A suction bar hangs from a loader's frame on sprung stems, so that it can settle on an uneven board. This is the stem that locates the bar. Heights are from the cross pin's axis, with the bar hanging.

- The pin, 10 mm, is fixed in a saddle with a window 24.5 x 30 mm. The bar's face is at -10, the saddle's top at +10. The bar rocks 1.8° either way.
- Two lined plain bushes of 18 mm bore sit in a guide that reaches from +45 to +130. Its lower end face is a ring, 20 to 23.7 mm across.
- A retaining cap rests on the guide's top and is held to the stem by a countersunk M8 screw that reaches 16 mm into it.
- A spring, 33 mm outside and 28 mm inside, pushes down from +73 with up to 100 N.
- Travel: 25 mm up, then a firm stop.
- Loads: 1.5 kN hanging, 300 N sideways at the pin.
- 180 a year.

Apart from the cross hole, every function sits on one axis, so this is a turned part. I choose 303 stainless: it cuts freely, and the sliding surface needs no coating that would wear in the bushes.

The stem is 17.92 mm, which leaves 0.08 mm in the bushes. Sideways, 300 N acts 45 mm below the guide: 13.5 N·m over a section modulus of 565 mm³ gives 24 MPa.

The 24 mm foot fits the saddle's window and has a 10.2 mm cross hole for the pin. It ends 1 mm above the bar, while rocking by 1.8° moves its edge only 0.4 mm. Above it a 34 mm flange, 3 mm thick, carries the whole spring.

On the flange a 24 mm collar ends at +20. It passes inside the spring and meets the guide's end after exactly 25 mm. The top is level with the guide and has an M8 thread 19 mm deep, so the stem can hang from the cap.

CAD program (CadQuery, mm):

```python
"""Plunger rod. z = 0 is the foot's lower end, 9 mm below the cross pin's axis, and z is up; GUIDE_TOP and the names that end in _Z count from the floor."""

import cadquery as cq

BAR_H = 55
BAR_Z = 1190
SADDLE = (80, 70, 20)
PIN_D = 10
PIN_PLAY = 0.2
ROD_D = 18
ROD_PLAY = 0.08
ROD_FOOT = (24, 21)
ROD_FLANGE = (34, 3)
ROD_COLLAR = 5
GUIDE_TOP = 1385
ROD_FOOT_Z, PIN_Z = BAR_Z + BAR_H + 1, BAR_Z + BAR_H + SADDLE[2] / 2
SPRING_Z = ROD_FOOT_Z + ROD_FOOT[1] + ROD_FLANGE[1]
COARSE = {4: 0.7, 5: 0.8, 6: 1, 8: 1.25, 10: 1.5, 12: 1.75, 16: 2}
DRILL_POINT = 0.3
TAP_RUN_OUT = 1.6
RIM_CHAMFER = 1


def turned(*outline):
    """A solid of revolution about z through (radius, z) corners."""
    return cq.Workplane("XZ").polyline(outline).close().revolve(360, (0, 0, 0), (0, 1, 0))


def tapped(size, depth):
    """The tool for a blind tapped hole that goes down from z = 0."""
    r, pitch = size / 2, COARSE[size]
    core, floor = r - pitch / 2, -depth - TAP_RUN_OUT * pitch
    return turned((0, 0), (r, 0), (r, -depth), (core, -depth), (core, floor), (0, floor - 2 * DRILL_POINT * core))


ROD_L = GUIDE_TOP - ROD_FOOT_Z


def rod_outline():
    """The foot in the saddle, the spring's seat, the collar that meets the guide, and the stem."""
    r, foot, rim = (ROD_D - ROD_PLAY) / 2, ROD_FOOT[0] / 2, ROD_FLANGE[0] / 2
    seat = SPRING_Z - ROD_FOOT_Z
    return [(0, 0), (foot - RIM_CHAMFER, 0), (foot, RIM_CHAMFER), (foot, ROD_FOOT[1]), (rim, ROD_FOOT[1]), (rim, seat), (foot, seat), (foot, seat + ROD_COLLAR),
            (r, seat + ROD_COLLAR), (r, ROD_L - 1), (r - 1, ROD_L), (0, ROD_L)]


def make_plunger_rod():
    thread = tapped(8, 19).translate((0, 0, ROD_L))
    eye = (
        cq.Workplane("YZ", origin=(0, 0, PIN_Z - ROD_FOOT_Z))
        .circle((PIN_D + PIN_PLAY) / 2)
        .extrude(ROD_FOOT[0], both=True)
    )
    return turned(*rod_outline()).cut(thread).cut(eye)


result = make_plunger_rod()
```
